Operators must see from a few metres whether a valve is open. A cap on the actuator's turning shaft shows them.

Heights are from the actuator's top face:
- Shaft: 13.95 mm, top at 20, with two flats 9.94 mm apart from 9 upward and an M6 thread in its end.
- Round the shaft lie a washer and circlip, 24 mm across and 3.5 high. Cover them without touching.
- The cap turns 90 degrees and must clear the top face.
- A bracket's edge lies 28 mm from the shaft's axis.
- The mark must lie in line with the valve's disc, which is parallel to the shaft's two flats.
- No load but a knock or a hand. Indoors.
- 4,000 a year.

With no real load, a moulded ABS shell of about 2 mm wall is enough. All its shapes open up or down, so the tool needs no slides. They have draft, except the arrows' edges and the screw hole, which are only 0.8 and 2 mm deep and release without it.

The cap is 40 mm across and 23 mm high, and it starts 1 mm above the actuator. Its hollow inside clears the washer and circlip. A hub in the middle reaches 7 mm down over the shaft's flats and turns the cap. The 2 mm floor above the hub rests on the shaft's end, and a 6.6 mm hole takes the M6 screw. A recess round that hole sinks most of the screw's head.

Two arrows point opposite ways and are raised 0.8 mm upward from the sloping sides. They run down the slope, so they can be read from above and from the side. Left as black as the cap they wouldn't show from a few metres, as they stand only 0.4 mm off the slope, measured square to it. So after moulding, the arrows' whole raised faces are pad-printed white, in two coats to cover the black. At 5 m the eye can tell details of about 1.5 mm apart, and the arrows are 4.4 mm wide at the stem and 8.4 mm at the head, so in white they show.

The faces curve round the cap and fall back 0.5 mm at the arrowheads' corners, which a soft pad follows and a flat stamp wouldn't. Printing takes a holder that tilts the slope level, and the cap is turned half round for the second arrow.

The part in build123d (millimetres):

```python
"""Indicator.

z = 0 is the cap's lower edge, 1 mm above the actuator's top face.
TOP_Z, PINION_TOP and INDICATOR_Z count from the axis of the actuator's bore, 45 mm below that face.
The pinion is the actuator's turning shaft.
"""

from build123d import *

DRAFT = 1
CLEAR = {3: 3.4, 5: 5.5, 6: 6.6}
PLAY = 0.1
TOP_Z = 45
JOURNAL_D = 13.95
PINION_TOP = TOP_Z + 20
FLATS = 10
INDICATOR_D, INDICATOR_H, INDICATOR_WALL, INDICATOR_Z = 40, 23, 2, TOP_Z + 1


def turned(points, axis=Axis.Z):
    """A solid of revolution from (radius, place along the axis) corners."""
    with BuildPart() as part:
        with BuildSketch(Plane.XZ if axis == Axis.Z else Plane((0, 0, 0), (0, 1, 0), (0, 0, -1))):
            outline(points)
        revolve(axis=axis)
    return part.part


def outline(corners):
    """A face in the open sketch from corners (u, v) or (u, v, radius)."""
    area = sum(a[0] * b[1] - a[1] * b[0] for a, b in zip(corners, [*corners[1:], corners[0]]))
    face = Face(Wire.make_polygon([c[:2] for c in corners][::1 if area > 0 else -1]))
    for u, v, radius in (c for c in corners if len(c) == 3):
        face = face.fillet_2d(radius, [face.vertices().sort_by_distance((u, v, 0))[0]])
    return add(face)


INDICATOR = [(INDICATOR_D / 2, 0), (INDICATOR_D / 2 - 0.3, 8), (INDICATOR_D / 2 - 1.3, 8.5), (12, INDICATOR_H - 3, 2), (6.5, INDICATOR_H)]
INDICATOR_SEAT = PINION_TOP - INDICATOR_Z


def indicator_form():
    with BuildPart() as form:
        add(turned([(0, 0), *INDICATOR, (5.7, INDICATOR_H), (5.6, INDICATOR_SEAT + INDICATOR_WALL), (0, INDICATOR_SEAT + INDICATOR_WALL)]))
        # The arrows' raised faces are pad-printed white after moulding
        with BuildPart(mode=Mode.PRIVATE) as arrows:
            with BuildSketch(), PolarLocations(0, 2, 90):
                Polygon((13.4, -2.2), (15.8, -2.2), (15.6, -4.2), (18.8, 0), (15.6, 4.2), (15.8, 2.2), (13.4, 2.2), align=None)
            extrude(amount=INDICATOR_H)
            add(turned([(0, 0), *[(r, z + 0.8) for r, z, *_ in INDICATOR]]), mode=Mode.INTERSECT)
        add(arrows.part)
    return form.part


r, hub_wall, hub_l = INDICATOR_D / 2 - INDICATOR_WALL, 1.6, 7
with BuildPart() as indicator:
    add(indicator_form())
    # Shell, and a hub on the shaft's flats
    add(turned([(0, 0), (r, 0), (r - 0.3, 6), (10.9, INDICATOR_SEAT - 0.5, 1), (8, INDICATOR_SEAT + 1), (0, INDICATOR_SEAT + 1)]), mode=Mode.SUBTRACT)
    with BuildSketch(Plane.XY.offset(INDICATOR_SEAT - hub_l)):
        Circle(JOURNAL_D / 2 + hub_wall)
        Rectangle(FLATS + 2 * hub_wall, 2 * JOURNAL_D, mode=Mode.INTERSECT)
    extrude(amount=hub_l + 1.5, taper=-DRAFT)
    with BuildSketch(Plane.XY.offset(INDICATOR_SEAT)):
        Circle(JOURNAL_D / 2 + PLAY)
        Rectangle(FLATS, 2 * JOURNAL_D, mode=Mode.INTERSECT)
    extrude(amount=-hub_l, taper=-DRAFT / 2, mode=Mode.SUBTRACT)
    Hole(CLEAR[6] / 2)

result = indicator.part
```
